An unballasted 114 kg boat needs a hollow structure over its stern that displaces at least 70 litres, so that it cannot rest upside down, and that carries a 7 kg sensor box at least 800 mm above the deck joint; 20 a year, in sea and sun. It stands on seats 10 mm outside the deck's sides, which lean in 15° and each close in 6.4° towards the stern, with six M8 bolts a side at (−116, 154), (−78, 96), (62, 90), (122, 108), (50, 133) and (−55, 154) aft and up from x 3327, y ±316, height 6.5, and a 20 mm cable hole at (−8, 118). The box, 408 × 300 mm, is centred at x 3574 on M8 bolts at (±140, ±100) and (−31, ±34), with a 20 mm cable hole at (−31, 0). Foam seals round the foot bolts and under the box, with a sealed socket and a membrane vent behind the foot holes, keep the sea out of the structure. A knock-down puts 500 N sideways on the whole, 0.6 m above the feet, and the width must stay below 890 mm.

A closed, hollow shape this large suits rotational moulding: one piece, no seam to leak, and an affordable mould at 20 a year. HDPE with a 4 mm wall is tough and floats.

The crown is flat at 882 mm to seat the box. With its section of about 0.07 m² over 0.43 m it displaces 30 litres, and each leg adds roughly 25, which makes about 80. The section is a foil that lies along the boat, to cut drag, and the legs spread to about 800 mm.

As a frame fixed at both feet, 500 N at 0.6 m puts about 75 N m into each leg end. On two 4 mm skins some 70 mm apart that is below 1 MPa.

HDPE does not glue well, and a nut inside cannot be reached. The wall therefore has eighteen 20 mm holes for blind threaded bosses, which are spin-welded in from outside. Three more 20 mm holes let a cable run up inside either leg.

CAD program (CadQuery, mm):

```python
"""Arch."""

import math
from functools import cache
import cadquery as cq

PLAN = [(95, 54), (640, 21), (1630, 6.2), (12200, 0), (7100, -6.4)]  # the flange's edge from the stem aft: radius, heading at its end
FLANGE_OUT = 30
FLANGE_T = 10
FLANGE_REBATE = 6.15
REBATE_GLUE = 0.15
SEAL_GAP = 5
FLANGE_TOP = SEAL_GAP / 2 + FLANGE_T
RIM = FLANGE_TOP - FLANGE_REBATE + REBATE_GLUE  # the shells' edges lie this far from the sheer
STERN_LEAN = 15
BASE_T = 3.2
BASE_PLAY = 0.8
ARCH_T, ARCH_TOP, ARCH_FOOT_ROUND = 4, 882, 11
ARCH_ROWS = [(60, ARCH_TOP, 60, 722, 3308, 3867, 0, 76), (160, ARCH_TOP, 140, 722, 3308, 3867, 0, 76), (215, ARCH_TOP, 215, 722, 3308, 3867, 0, 76), (305, 812, 258, 662, 3286, 3830, 0.04, 76),
             (382, 585, 322, 522, 3240, 3730, 0.04, 62), (410, 355, 336, 358, 3203, 3622, 0.08, 50), (388, 150, 316, 205, 3176, 3525, 0.2, 56), (300, 0, 215, 108, 3154, 3468, 0.35, 62), (150, -125, 40, 30, 3129, 3423, 0.35, 66)]
FOOT_PLATE_T = 6
FOOT_BOLTS, FOOT_DUCT = [(-116, 154), (-78, 96), (62, 90), (122, 108), (50, 133), (-55, 154)], (-8, 118)
INSERT_BODY = (20, 16)
DUCT_D = 20
BOX_X = 3574
BOX_DUCT = (-31, 0)
BOX_BOLTS = [(x, y) for x in (-140, 140) for y in (-100, 100)] + [(BOX_DUCT[0], y) for y in (-34, 34)]  # two draw the crown up round the duct


def sin(degrees):
    return math.sin(math.radians(degrees))


def cos(degrees):
    return math.cos(math.radians(degrees))


def to_port(p):
    return cq.Vector(p.x, -p.y, p.z)


def plan_at(run, inset=0):
    """The point that lies inset from the starboard edge, run along it from the stem (port if negative), and the way outward."""
    left, point, heading = abs(run), cq.Vector(0, 0, 0), 90
    outward = lambda a: cq.Vector(-sin(a), cos(a), 0)
    for radius, end in PLAN:
        turn = min(math.degrees(left / radius), heading - end)
        point += (outward(heading - turn) - outward(heading)) * radius
        left, heading = left - math.radians(turn) * radius, heading - turn
    point += cq.Vector(cos(heading), sin(heading), 0) * left - outward(heading) * inset
    return (point, outward(heading)) if run >= 0 else (to_port(point), to_port(outward(heading)))


PLAN_RUNS = [0]
for (radius, end), (_, start) in zip(PLAN, [(0, 90), *PLAN]):
    PLAN_RUNS.append(PLAN_RUNS[-1] + radius * math.radians(start - end))


def run_to(x):
    """How far along the edge a place on its straight aft part lies."""
    return PLAN_RUNS[-1] + (x - plan_at(PLAN_RUNS[-1])[0].x) / cos(PLAN[-1][1])


def weights(t):
    """A uniform cubic B-spline's four weights."""
    return [(1 - t) ** 3 / 6, (3 * t ** 3 - 6 * t * t + 4) / 6, (-3 * t ** 3 + 3 * t * t + 3 * t + 1) / 6, t ** 3 / 6]


@cache
def arch_net():
    """The guide points of the arch: a foil with a flat outer face at each row, port foot to starboard foot."""
    net = []
    for outer_y, outer_h, inner_y, inner_h, front, back, fall, tail in ARCH_ROWS:
        chord, thick = back - front, math.hypot(outer_y - inner_y, outer_h - inner_h)
        high = 1 - fall
        low = max(high - tail / thick, 0)
        foil = [(back, high - 0.1), (back, low + 0.05), (back - 45, low), (front + 0.7 * chord, 0.45 * low), (front + 0.42 * chord, 0), (front + 0.27 * chord, 0), (front + 48, 0), (front, 0.1), (front, high - 0.08),
                (front + 42, 1 - 0.5 * fall), (front + 0.22 * chord, 1), (front + 0.42 * chord, 1), (front + 0.7 * chord, 1 - 0.3 * fall), (back - 45, 1 - 0.85 * fall)]
        net.append([cq.Vector(x, inner_y + (outer_y - inner_y) * t, inner_h + (outer_h - inner_h) * t) for x, t in foil])
    return [[to_port(p) for p in row] for row in net[::-1]] + net


def arch_point(u, v):
    net = arch_net()
    i, j = min(max(math.floor(u), 0), len(net) - 4), math.floor(v)
    return sum((net[i + a][(j + b) % len(net[0])] * (p * q) for a, p in enumerate(weights(u - i)) for b, q in enumerate(weights(v - j))), cq.Vector(0, 0, 0))


def stern_side(side, out):
    """The plane of the deck's side at the stern, out from its skin; x runs aft and z outward."""
    point, way = plan_at(side * run_to(3330), FLANGE_OUT)
    normal = way * cos(STERN_LEAN) + cq.Vector(0, 0, sin(STERN_LEAN))
    return cq.Plane(point + cq.Vector(0, 0, RIM) + normal * out, cq.Vector(cos(PLAN[-1][1]), side * sin(PLAN[-1][1]), 0), normal)


BASE_OUT = BASE_PLAY + BASE_T
FOOT_OUT = BASE_OUT + FOOT_PLATE_T


def deck_section(x, out):
    """The outline across the deck at x, between its two sides, out from their skin."""
    points = []
    for side, h in ((1, -100), (1, 260), (-1, 260), (-1, -100)):
        plane, middle = stern_side(side, out), cq.Vector(x, 0, h)
        points.append(cq.Vector(x, (plane.origin - middle).dot(plane.zDir) / plane.zDir.y, h))
    return cq.Wire.makePolygon(points, close=True)


def arch_body(wall):
    """The arch as a solid, wall inside its skin."""
    net, sections = arch_net(), []
    for k in range(3 * (len(net) - 3) + 1):
        u, points = k / 3, []
        for v in (j / 3 for j in range(3 * len(net[0]))):
            inward = (arch_point(u + 0.001, v) - arch_point(u - 0.001, v)).cross(arch_point(u, v + 0.001) - arch_point(u, v - 0.001)).normalized()
            points.append(arch_point(u, v) + inward * wall)
        if k in (0, 3 * (len(net) - 3)):
            aft = cq.Vector(1, 0, 0)
            end = cq.Plane(arch_point(u, 4), aft, (arch_point(u, 10) - arch_point(u, 4)).cross(aft))
            points = [p.projectToPlane(end) for p in points]
        ring = points * 2
        way = lambda j: (ring[j + 1] - ring[j - 1]) * (2 / 3) - (ring[j + 2] - ring[j - 2]) * (1 / 12)
        sections.append(cq.Wire.assembleEdges([
            cq.Edge.makeSpline(ring[a:b + 1], tangents=[way(a), way(b)], parameters=list(range(b - a + 1)), scale=False)
            for a, b in ((6, 22), (22, 33), (33, 6 + len(points)))
        ]))
    saddle = deck_section(3000, FOOT_OUT + wall)
    taper = deck_section(3700, FOOT_OUT + wall)
    body = cq.Workplane(obj=cq.Solid.makeLoft(sections)).cut(cq.Workplane(obj=cq.Solid.makeLoft([saddle, taper], True)))
    return body.faces().sort(lambda f: f.Center().z)[:2].edges().fillet(ARCH_FOOT_ROUND - wall)


def drills(plane, bolts, duct):
    """The holes for the inserts and the duct through the arch's wall, from the plane along its normal."""
    return (
        cq.Workplane(plane)
        .pushPoints(bolts).circle(INSERT_BODY[0] / 2)
        .pushPoints([duct]).circle(DUCT_D / 2)
        .extrude(ARCH_T + 4)
    )


arch = arch_body(0).cut(arch_body(ARCH_T))

for side in (-1, 1):
    bolts = [(x, -side * up) for x, up in FOOT_BOLTS]
    duct = (FOOT_DUCT[0], -side * FOOT_DUCT[1])
    arch = arch.cut(drills(stern_side(side, FOOT_OUT - 2), bolts, duct))

crown = cq.Plane(cq.Vector(BOX_X, 0, ARCH_TOP - ARCH_T - 2), cq.Vector(1, 0, 0), cq.Vector(0, 0, 1))
arch = arch.cut(drills(crown, BOX_BOLTS, BOX_DUCT))

result = arch
```
